- A removable cover over the rear battery bay of a drone's fuselage.
- Datum: the hull's rim plane on the centre line; x forward from the aircraft's middle.
- It covers x = -205 to -620. The rim is 300 wide as far back as x = -415, then narrows to 140 at the end.
- Two posts with M4 threads stand 25 above the rim at x = -335, y = ±122.
- The battery's plug reaches 19 above the rim.
- The wing's underside passes over the front edge, 30 above the rim.
- A satellite antenna with an M12 stud stands on top at x = -433, on the centre line.
- 3 mm sponge cords lie along the rim inside the cover, from x = -205 to -385. Behind them the rim is bare, and the hull has a drain hole in its floor.
- Air load at 140 km/h, sun, drizzle, spilled petrol.
- 60 a year.

Height is nearly settled by the neighbours: above the 25 mm posts and below the wing at 30 mm. The top therefore lies at 26.1 mm, its inside resting on the posts, with about 4 mm of air under the wing.

One sheet of polycarbonate, vacuum-formed with a 1.1 mm wall, gives the whole cover at sixty a year from a simple tool. Paint protects it from petrol. The sides lean in by 25°, which releases the part easily and lets them press the sponge cords as the cover comes down. Corners of 16 mm radius keep the sheet from thinning sharply and still leave the top flat out to the post screws.

Both ends are open, since the wing and the tail fairing continue the shape. The wing does not close the front end, though: the 4 mm slot under it would let drizzle in, and widens to 13 mm over both rounded corners. A soft lip of nitrile rubber, 8 mm high and 0.5 mm thick, is therefore glued by its foot across the flat top at the front edge, where it bends against the wing. Petrol does not harm it, and the wing shades it. A sponge cord would not do there: it takes some 10 N to squeeze, and the thin sheet, free over 255 mm, bows 2 mm under about 1 N. The lip presses with less than 0.5 N, so the sheet sinks by less than 1 mm and the lip still reaches the wing. At each corner, where the sides hold the sheet up, a block of sponge cut to shape fills the gap up to the wing. Lip and blocks are glued on after painting, and the model below shows the sheet alone. Only three holes are drilled: two of 4.5 mm for the screws and one of 12.5 mm for the antenna.

The model, in CadQuery:

```python
"""Rear deck. z = 0 lies 560 below the rim plane; x and y are the brief's."""

import math
import cadquery as cq

SIDES = (-1, 1)
SEAM = 0.08  # a formed skin ends so far short of its parting plane
CLEAR = {3: 3.4, 4: 4.5, 5: 5.5, 6: 6.6, 8: 9}  # clearance holes, by thread
PANEL_HOLE = 12.5
RIM = 560
HULL_HALF = 150
HULL_REAR, HULL_END = -415, -620
DECK_FRONT, DECK_WALL, DECK_LEAN, DECK_POST = -205, 1.1, 25, 25
PACK_XS = (318, -335)
BAR_SCREW_Y = 122
GNSS_X = -433


def sin(angle):
    return math.sin(math.radians(angle))


def cos(angle):
    return math.cos(math.radians(angle))


def tan(angle):
    return math.tan(math.radians(angle))


def deck(x):
    """Half width at the rim, height and corner radius of the rear deck."""
    tail = (max(HULL_REAR - x, 0) / (HULL_REAR - HULL_END)) ** 2
    return HULL_HALF - 80 * tail, DECK_POST + DECK_WALL, 16


def moved_in(x, inset):
    """The deck's half width and height at x, moved inward square to the skin."""
    return [v - inset * math.hypot(1, (w - v) / 0.01) for v, w in zip(deck(x)[:2], deck(x + 0.01))]


def trough(x, inset=0, past=0):
    """The rear deck's section at x, closed along the rim."""
    half, depth = moved_in(x, inset)
    half, radius = half - inset * (1 / cos(DECK_LEAN) - 1), deck(x)[2] - inset
    y, z = half - (depth - radius) * tan(DECK_LEAN) - radius / cos(DECK_LEAN), depth - radius
    flank = [
        (half + past * tan(DECK_LEAN), -past),
        *((y + radius * cos(a), z + radius * sin(a)) for a in (DECK_LEAN, 45 + DECK_LEAN / 2, 90)),
    ]
    p = flank + [(-u, v) for u, v in reversed(flank)]
    return (
        cq.Workplane("YZ", origin=(x, 0, RIM))
        .moveTo(*p[0])
        .lineTo(*p[1])
        .threePointArc(p[2], p[3])
        .lineTo(*p[4])
        .threePointArc(p[5], p[6])
        .lineTo(*p[7])
        .close()
        .val()
    )


def trough_body(stations, inset=0, past=0):
    """The solid above the rim, lofted from station to station."""
    body = cq.Workplane("XY")
    for a, b in zip(stations, stations[1:]):
        steps = 1 if deck(a) == deck(b) else 4
        sections = [trough(a + (b - a) * k / steps, inset, past) for k in range(steps + 1)]
        part = cq.Workplane(obj=cq.Solid.makeLoft(sections))
        body = body.union(part) if body.vals() and isinstance(body.val(), cq.Shape) else part
    return body


DECK_SCREWS = [(PACK_XS[1], s * BAR_SCREW_Y) for s in SIDES]
DECK_TOP = RIM + deck(0)[1]

# The rubber lip and the sponge blocks that close the slot under the wing are glued on after painting
cover = trough_body((HULL_END, HULL_REAR, DECK_FRONT)).cut(
    trough_body((HULL_END - 2, HULL_REAR, DECK_FRONT + 2), DECK_WALL, 2)
)
below = cq.Workplane("XY", origin=(HULL_REAR, 0, RIM + SEAM)).rect(600, 400).extrude(-10)
cover = cover.cut(below)

result = (
    cover.copyWorkplane(cq.Workplane("XY", origin=(0, 0, DECK_TOP)))
    .pushPoints(DECK_SCREWS)
    .hole(CLEAR[4], 3)
    .pushPoints([(GNSS_X, 0)])
    .hole(PANEL_HOLE, 3)
)
```
